Please design the sloping writing board of a wall telephone. It lifts off for service and carries the bell underneath.

Datum: middle of the rear top edge; y runs down the slope, which is 18.5 degrees.
- Rear: butts against a fixed ledge, 270 mm wide and 18 mm thick, flush on top.
- Below: rests on two side panels, x = 97 to 112 each side, as far as y = 195.
- Two beech cleats, 15 x 70 mm in plan, are fixed underneath at x = ±89.1, y = 100. Screws through the sides hold them.
- Bell plate underneath: 3 mm wood screws at (±20, 160) and (±14, 128). Screw heads and washers up to 9 mm across stand up to 3.6 mm up from it at (±45, 160) and (0, 115.2).
- Two 3 mm contact screws underneath at (±22, 25).
- A paper stop 219 x 9 mm goes on top at y = 214.5.

It must take 150 N anywhere, and look like furniture. Indoors; 2,000 a year.

This is the piece people see and lean on, so it is mahogany, from joined boards. At 18 mm thick it runs level with the ledge; at 270 x 223 mm it matches the ledge's width and leaves room for the paper stop. The exposed front corners are clipped by 11 mm and rounded.

With 150 N at mid-span, and only the front 100 mm of board counted, the stress is 150 × 209 / 4 / 5,400 ≈ 1.5 MPa.

All other work is routed or drilled from below, so the top stays whole. The cleats sit in housings 6 mm deep. These are 78 mm long for a 70 mm cleat, because the cutter leaves 3.5 mm corners. Three recesses, 11 mm across and 5 mm deep, clear the bell's screw heads and let its plate lie flat. The screw pilots are 2.1 mm and go 13 to 15 mm deep, which leaves at least 3 mm of wood under the writing surface.

CAD program (CadQuery, mm):

```python
"""Desk. The origin is the brief's datum, but y runs up the slope here, so the brief's y values are negative."""

from math import radians, tan
import cadquery as cq

HALF = 112
SIDE_T = 15
HOUSING = 6
INNER = HALF - SIDE_T
WIDE = 135
DESK_T, DESK_L = 18, 223
CLEAT_L = 70
CLEAT_Y = 100
CLEAT_PLAY = 0.4
DESK_LEAF_X = 22
DESK_CONTACT_Y = 25
GONG_X = 45
GONG_Y = 160
YOKE_Y = 94
CORE_X = 14
CORE_L = 43
ROCKER_BACK = 5
SWING = 1.5
PIP_H = 0.8
ROCKER_Y = YOKE_Y - CORE_L - PIP_H - CORE_X * tan(radians(SWING)) - ROCKER_BACK
BOTH = (1, -1)
CLEATS = [(s * (INNER - CLEAT_PLAY - SIDE_T / 2), -CLEAT_Y) for s in BOTH]
GONGS = [(s * GONG_X, -GONG_Y) for s in BOTH]
DESK_CONTACTS = [(s * DESK_LEAF_X, -DESK_CONTACT_Y) for s in BOTH]
YOKE_SCREWS = [(x, -GONG_Y - y) for x, y in [(20, 0), (-20, 0), (14, -32), (-14, -32)]]

clip = 11
underside = cq.Workplane("XY", origin=(0, 0, -DESK_T))

desk = (
    underside
    .polyline([
        (-WIDE, 0),
        (-WIDE, clip - DESK_L),
        (clip - WIDE, -DESK_L),
        (WIDE - clip, -DESK_L),
        (WIDE, clip - DESK_L),
        (WIDE, 0),
    ])
    .close()
    .extrude(DESK_T)
    .edges("|Z and (not >Y)")
    .fillet(8)
)

# housings for the cleats
housings = (
    underside
    .pushPoints(CLEATS)
    .rect(SIDE_T + 0.1, CLEAT_L + 8)
    .extrude(HOUSING)
    .edges("|Z")
    .fillet(3.5)
)
desk = desk.cut(housings)

desk = desk.cut(underside.pushPoints(YOKE_SCREWS).circle(2.1 / 2).extrude(15))
desk = desk.cut(underside.pushPoints(DESK_CONTACTS).circle(2.1 / 2).extrude(13))

# room for screw heads
desk = desk.cut(
    underside.pushPoints([*GONGS, (0, ROCKER_Y - GONG_Y)]).circle(11 / 2).extrude(5)
)

result = desk
```
